Design the front plate of a welded machine base that carries a sliding table. Heights count from the floor, x from the base's middle.

The base is 740 mm wide. Behind the plate stand two 8 mm side plates, their outer faces at x = ±370, and a 20 mm deck with its top at 535. In each front corner a 56 mm square levelling pad lies at floor level, against this plate and the side plate.

A beam stands on two bars, which rest on the deck and on this plate's top edge from x = ±320 to ±370. With the table at one end, a bar carries 196 kg from the table and 86 kg from the beam and its rails, together 2.8 kN.

A light cable tray, 4 mm thick, is held on the front by three M6 x 12 screws at x = 30, 175 and 320, height 508.

Floors are uneven and the shops dusty. We need 150 a year.

The plate closes the base's front, carries the beam's bars on its top edge and must stand on an uneven floor. I laser-cut it from 8 mm S235, tap it, weld it into the base and paint it.

It is the full 740 mm wide, so it covers the side plates' front edges, and 535 mm high, level with the deck. Even if one bar's whole load came on the 50 x 8 mm of edge under it, that is 2,800 / 400 = 7 MPa.

The bottom is cut away 100 mm high between two feet, so a hump in the floor can't lift the middle. Each foot is 68 mm wide on the floor, which covers the side plate's 8 mm and the pad's 56 mm. It widens to 92 mm at the top of the cut.

The tray's three M6 threads go right through. At 508 mm they pass 4 mm under the deck, so the tap runs out freely. A fillet weld under the deck with a 4 mm throat has 5.7 mm legs and would run into them, so it must stop 15 mm short of each thread on both sides.

The part in CadQuery (millimetres):

```python
"""Front wall."""

import cadquery as cq

BASE_W = 740
DECK_Z = 535
WALL = 8
SOLE, STILE, ARCH = 68, 92, 100  # a foot's width on the floor and at the top, and its height
TRAY_Z = 540
TRAY_SCREWS, TRAY_HOLE_Z = (30, 175, 320), TRAY_Z - 32


def arched(a, b):
    """A wall of the base between the corners a and b, with a foot at each end."""
    return [(a, 0), (a + SOLE, 0), (a + STILE, ARCH), (b - STILE, ARCH), (b - SOLE, 0), (b, 0), (b, DECK_Z), (a, DECK_Z)]


result = (
    cq.Workplane("XZ")
    .polyline(arched(-BASE_W / 2, BASE_W / 2))
    .close()
    .extrude(-WALL)
    .pushPoints([(x, TRAY_HOLE_Z) for x in TRAY_SCREWS])
    .circle(6 / 2)
    .cutBlind(-WALL)
)
```
